Platform of a piezo stage, which users screw samples and optics to. Datum: centre of its top face; x right, y rear, z up.

- Payload: four M2.5 threads on a 30 mm square and four M2 threads on a 20 mm square. An overlong screw must not get through.
- Support: two horns of the frame below, 3.5 mm wide in y, centred at x -8.5, y ±14.2, top at z -4.5. The front horn has M2 threads at x -6 and -11. At the rear horn, M1.6 screws come up at the same x and stand 2.4 mm above it.
- The outer half of that frame, also topping out at z -4.5, moves relative to the platform and must stay clear. A fixed cover ends at z -4.7.
- A 2 mm hex key must pass down at x and y ±17.5. These places are fixed, while the frames' preload shifts the platform 0.19 mm to the right and 0.19 mm to the rear.
- Load: 1.5 kg, or 15 N along any axis. Moving mass should be low.
- Room: 45 mm square. 300 a year.

Low moving mass and deep enough threads pull against each other. The plate is 6061-T6, 40 mm square and only 3.3 mm thick. Two bands underneath add 0.8 mm where the payload holes lie. Threads are 2.9 mm deep, 1.16 diameters for M2.5, and the 3.6 mm drillings leave a 0.5 mm floor that stops a long screw. Their ends must be milled flat: an ordinary drill's point adds 0.6 mm at M2.5 and would break through.

Two lands, 8.4 x 3.4 mm, reach down 1.2 mm to the horns. They are slightly narrower than the horns, so they clamp nothing else, and the bands stay 0.4 mm above the moving frame.

At the front, countersunk M2 heads sit 0.2 mm below the surface. At the rear, blind M1.6 threads take the screws from below and leave the top unbroken.

Each corner has a 4 mm notch for the hex key. Its 2 mm inside radius leaves the key about 0.14 mm before the frames' preload shifts the plate 0.27 mm along the diagonal. At the rear right corner a straight key then fouls by 0.13 mm, so the need is missed. The notches must grow to 4.2 mm with the same radius, cut through the bands too: this leaves the key 0.15 mm there, and 0.7 mm of wall beside the M2.5 threads. Until then a ball-ended key, leaned outward, is needed. Milling from both sides suits these shallow levels; black anodising follows.

The model, in build123d:

```python
"""Top plate."""

from build123d import *

SIZE, HEIGHT = 40, 47
EDGE = SIZE / 2
M2 = 2
M2_CLEAR = 2.2
M1_6 = 1.6
M2_5 = 2.5
COARSE = {M1_6: 0.35, M2: 0.4, M2_5: 0.45}
PITCH = 5  # of the screws in the frames' joints
FRAME_T = 8
PAD_Y = 22
HORN_HOLE_X = 14.2
JOINT_Y = 15.5
REAR_HORN_HOLES, FRONT_HORN_HOLES = ([(x, JOINT_Y - PITCH / 2), (x, JOINT_Y + PITCH / 2)] for x in (-HORN_HOLE_X, HORN_HOLE_X))
SPACER_W = 3.4
SPACER_T = 1.2
Z_FOOT = 3.3
X_FOOT = 7
Y_MID = Z_FOOT + PAD_Y + FRAME_T / 2
X_MID = Y_MID + FRAME_T + SPACER_T
PLATE_T = HEIGHT - (X_MID + FRAME_T / 2 + SPACER_T)
NOTCH, NOTCH_R = 4, 2
PAYLOAD_HOLES = {2.5: 30, 2: 20}  # thread: side of its square
PAYLOAD_THREAD, PAYLOAD_DRILLED = 2.9, 3.6  # blind, so that no screw reaches the flexures
BAND_H, BAND_R, LAND_L = 0.8, 2.1, 8.4  # two bands underneath hold the holes' floors and the lands for the horns
TOP_HOLES = [(X_FOOT - y, -x) for x, y in FRONT_HORN_HOLES]
BLIND_HOLES, BLIND_THREAD = [(X_FOOT - y, -x) for x, y in REAR_HORN_HOLES], 3
TOP_HEAD_H = 1.2
TOP_SINK = 4.2
TOP_SUNK = 0.2
TOP_RIM = TOP_SUNK + TOP_HEAD_H - (TOP_SINK - M2) / 2
HANGING = (Align.CENTER, Align.CENTER, Align.MAX)
UPWARD = (180, 0, 0)


def flip_x(corners):
    return [(-x, *rest) for x, *rest in reversed(corners)]


def flip_y(corners):
    return [(x, -y, *rest) for x, y, *rest in reversed(corners)]


def profile(corners):
    """A face from corners (x, y) or (x, y, radius)."""
    with BuildSketch(mode=Mode.PRIVATE) as sketch:
        with BuildLine():
            Polyline([corner[:2] for corner in corners], close=True)
        make_face()
        for x, y, radius in (corner for corner in corners if len(corner) == 3):
            fillet(sketch.vertices().sort_by_distance((x, y, 0))[0], radius)
    return sketch.sketch


def band_outline():
    far, near = max(PAYLOAD_HOLES.values()) / 2 + BAND_R, min(PAYLOAD_HOLES.values()) / 2 - BAND_R
    half = [(far, near), (far, far, BAND_R)]
    return half + flip_x(half)


def plate_outline():
    notch = [(EDGE, EDGE - NOTCH), (EDGE - NOTCH, EDGE - NOTCH, NOTCH_R), (EDGE - NOTCH, EDGE)]
    half = flip_y(notch) + notch
    return half + flip_x(half)


with BuildPart() as plate:
    extrude(profile(plate_outline()), PLATE_T, dir=(0, 0, -1))
    with BuildSketch(Plane.XY.offset(-PLATE_T)):
        add(profile(band_outline()))
        mirror(about=Plane.XZ)
    extrude(amount=BAND_H, dir=(0, 0, -1))
    with Locations([(X_FOOT - JOINT_Y, y, -PLATE_T) for y in (-HORN_HOLE_X, HORN_HOLE_X)]):
        Box(LAND_L, SPACER_W, SPACER_T, align=HANGING)
    with Locations([Location((x, y, -PLATE_T - SPACER_T), UPWARD) for x, y in BLIND_HOLES]):
        Hole(M1_6 / 2, BLIND_THREAD)
    for thread, square in PAYLOAD_HOLES.items():
        with GridLocations(square, square, 2, 2):
            Hole(thread / 2, PAYLOAD_THREAD)
            Hole((thread - COARSE[thread]) / 2, PAYLOAD_DRILLED)
    with Locations(TOP_HOLES):
        Hole(TOP_SINK / 2, TOP_RIM)
    with Locations([(x, y, -TOP_RIM) for x, y in TOP_HOLES]):
        CounterSinkHole(M2_CLEAR / 2, TOP_SINK / 2, counter_sink_angle=90)

result = plate.part
```
